The source's earth and a cabinet's two main earth bonds meet on this part. It is fixed to the front of a bare steel plate by four M10 bolts in a level row, 55 apart. Datum is the leftmost bolt and the plate's face.

The two inner bolts also clamp the lugs of 95 mm² bonds. To the right, the user bolts on a 240 mm² earth cable at every hook-up. Its lug needs a DIN 43673 bar end 40: two holes of 13.5, at 20 and 60 from the end. The cable arrives from the right, 60 to 80 in front of the plate, and the part may reach up to 340 right of datum. There must be room behind for a nut and a spanner.

Fault current: 25 kA for 0.2 s. Damp air is possible. We build 100 a year.

A 25 kA fault for 0.2 s needs 78 mm² of copper. The bar end 40 decides the size instead: flat ETP bar of 38.1 × 9.53. Even through a 13.5 hole it keeps 234 mm².

The bolts want the bar flat on the plate, and the cable wants it well in front, so I crank it. The flat part has four 11 mm holes at 0, 55, 110 and 165. At 205 the bar steps forward by 65. That puts the lug's face 74.5 in front of the plate and leaves 65 behind for nut and spanner. The inside bend radius is 12, more than the bar's thickness, so the copper doesn't crack.

The raised end has its two 13.5 holes at 20 and 60 from the tip, which is 325 from datum.

The bar is cut, bent and drilled without special tooling, then tinned at the joints against damp.

The model, in OpenSCAD:

```openscad
// Earth bar. Bolted flat on the bare gear plate; its raised end takes the source's earth of 240 mm2 (DIN 43673 bar end 40).
// y runs to the right from the bar's left end, 25 left of the datum bolt; z = 0 is the flat part's front face, 9.525 in front of the plate.

$fn = 96;

CLEAR_10 = 11;  // ISO 273 clearance holes
CLEAR_12 = 13.5;
BAR_PITCH = 65;
PAD_HOLES = [20, 60];
INPUT_R = 12;
EARTH_BAR_L = 350;
EARTH_BAR_W = 38.1;
EARTH_BAR_T = 9.525;
EARTH_BAR_JOG = 230;
EARTH_BAR_HOLES = [for (k = [0:3]) 25 + 55 * k];  // the outer two hold it, the inner two take the bonds

function arc(centre, r, from, to, steps = $fn / 4) =
    [for (i = [0:steps])
        let (a = from + (to - from) * i / steps)
        centre + r * [cos(a), sin(a)]];

// Holes square to the XY plane, through all.
module drill(points, d) {
    for (point = points)
        translate(point)
            cylinder(d = d, h = 2 * (BAR_PITCH + EARTH_BAR_T), center = true);
}

// Section of a bar of thickness t whose front face starts on the first axis
// and steps forward by offset at jog, with inside radius r at each bend.
module cranked(length, jog, offset, t, r) {
    lower = [jog - t / 2 - r, r];
    upper = [jog + t / 2 + r, offset - t - r];
    polygon(concat(
        [[0, -t]],
        arc(lower, r + t, -90, 0),
        arc(upper, r, 180, 90),
        [[length, offset - t], [length, offset]],
        arc(upper, r + t, 90, 180),
        arc(lower, r, 0, -90),
        [[0, 0]]
    ));
}

difference() {
    rotate([90, 0, 90])
        linear_extrude(height = EARTH_BAR_W, center = true)
            cranked(EARTH_BAR_L, EARTH_BAR_JOG, BAR_PITCH, EARTH_BAR_T, INPUT_R);
    drill([for (v = EARTH_BAR_HOLES) [0, v, 0]], CLEAR_10);
    drill([for (v = PAD_HOLES) [0, EARTH_BAR_L - v, 0]], CLEAR_12);
}
```
